A painting robot's forearm has a belt drive on each flank, open to the side. Each needs a cover, and one pattern should serve both. Datum: wrist bend axis and the forearm's rim face, x toward the tool, y up, mm.
- Rim: 20 wide. Edge: tangents round 57 radii at (23, ±19) and 60 radii at (−382, ±22).
- M5 threads at (−407, ±65), (−313, ±71), (−217, ±70), (−121, ±68.5), (−27, ±66.5), (52, ±56), (−432, ±13) and (70, 0).
- Gasket, 1.6 when squeezed.
- Belt pulley on the datum axis, 52 across; its end screw stands 14.2 over the rim face. A second, 42 across, stands lower at (−181, 26) on one flank and (−181, −26) on the other.
- 8 kPa inside; hoses and solvent outside.
- 800 a year.

One part serves both flanks, because each flank is the other turned half round about the forearm's length: the small pulley then lies at the same place under the cover. The room inside is symmetrical about the centre line, as the rim and the screws are.

The highest thing under it is the pulley's end screw, 14.2 − 1.6 = 12.6 mm over the gasket. The room is 16 mm deep in the middle, which leaves 3.4 mm. With 5 mm of metal above, the cover is 21 mm high. Its top curves down to the edge all round, so hoses slide over it.

A356, sand cast over a core, gives this shallow shell at low weight; its rim is milled flat for the gasket. The fifteen screw heads are sunk in 10 mm counterbores, with 9 mm of metal under them. That keeps them out of the hoses' way, and the thick rim spreads their clamping along the gasket.

CAD program (CadQuery, mm):

```python
"""Forearm cover. The wrist bend axis is at x = 725, y = 0; z = 0 is the cover's milled face, which lies on the gasket, 1.6 over the forearm's rim face."""

import math
import cadquery as cq

CLEAR = {3: 3.4, 4: 4.5, 5: 5.5, 6: 6.6, 8: 9, 10: 11, 12: 13.5, 16: 18}
SINK = {4: 8, 5: 10, 6: 11, 8: 15, 10: 18, 12: 20}
FOREARM_RIM = 20
FOREARM_OUTLINE = [(748, -19, 57), (748, 19, 57), (343, 22, 60), (343, -22, 60)]
COVER_LEVELS = [(7, 0.3), (11, 1.4), (14.5, 4.5), (17, 10), (18.8, 18), (20, 28), (20.7, 39), (21, 50)]  # height, inset
COVER_ROOM, COVER_SEAT = 16, 9  # room for the belt
COVER_SCREWS = [(x, s * z) for s in (-1, 1) for x, z in ((318, 65), (412, 71), (508, 70), (604, 68.5), (698, 66.5), (777, 56), (293, 13))] + [(795, 0)]


def arcs(circles, inset=0.0):
    """Start, middle and end of each arc of an outline."""
    rings = [(x, y, r - inset) for x, y, r in circles]
    ways = [math.atan2(b[1] - a[1], b[0] - a[0]) - math.acos((a[2] - b[2]) / math.dist(a[:2], b[:2])) for a, b in zip(rings, rings[1:] + rings)]
    out = []
    for (x, y, r), start, end in zip(rings, ways[-1:] + ways, ways):
        sweep = (end - start) % math.tau
        out.append([(x + r * math.cos(t), y + r * math.sin(t)) for t in (start, start + sweep / 2, start + sweep)])
    return out


def outline(circles, inset=0.0, z=0.0):
    bends = arcs(circles, inset)
    path = cq.Workplane("XY", origin=(0, 0, z)).moveTo(*bends[0][0])
    for (_, middle, end), following in zip(bends, bends[1:] + bends[:1]):
        path = path.threePointArc(middle, end).lineTo(*following[0])
    return path.wire().val()


def cushion(circles, levels, ruled=False):
    """A body through one outline at several heights and insets, smooth unless ruled."""
    return cq.Workplane(obj=cq.Solid.makeLoft([outline(circles, inset, z) for z, inset in levels], ruled))


def even(rows, count):
    """Rows at even steps, on curves that pass through the given ones and never overshoot them."""
    steps = [max(abs(v - u) for u, v in zip(a, b)) for a, b in zip(rows, rows[1:])]
    rates = [[(v - u) / h for u, v in zip(a, b)] for a, b, h in zip(rows, rows[1:], steps)]
    slopes = [rates[0], *([2 * p * q / (p + q) if p * q > 0 else 0 for p, q in zip(a, b)] for a, b in zip(rates, rates[1:])), rates[-1]]
    out = []
    for i in range(count):
        s, k = i * sum(steps) / (count - 1), 0
        while k < len(steps) - 1 and s > steps[k]:
            s, k = s - steps[k], k + 1
        t, h = s / steps[k], steps[k]
        out.append([(1 + 2 * t) * (1 - t) ** 2 * a + t * (1 - t) ** 2 * h * p + t * t * (3 - 2 * t) * b + t * t * (t - 1) * h * q
                    for a, b, p, q in zip(rows[k], rows[k + 1], slopes[k], slopes[k + 1])])
    return out


def cover_outer():
    # the sides lean in from the full outline, 2 below the milled face
    height, inset = COVER_LEVELS[0]
    sides = cushion(FOREARM_OUTLINE, [(0, inset * 2 / (height + 2)), (height, inset)], ruled=True)
    return sides.union(cushion(FOREARM_OUTLINE, even(COVER_LEVELS, 16)))


def cover_core():
    return cushion(FOREARM_OUTLINE, [(-2, FOREARM_RIM - 0.8), (4, FOREARM_RIM), (10, FOREARM_RIM + 1.5), (14, FOREARM_RIM + 6), (15.4, FOREARM_RIM + 12), (COVER_ROOM, FOREARM_RIM + 18)])


result = (
    cover_outer()
    .cut(cover_core())
    .copyWorkplane(cq.Workplane("XY", origin=(0, 0, 20)))
    .pushPoints(COVER_SCREWS)
    .cboreHole(CLEAR[5], SINK[5], 20 - COVER_SEAT, clean=False)
)
```
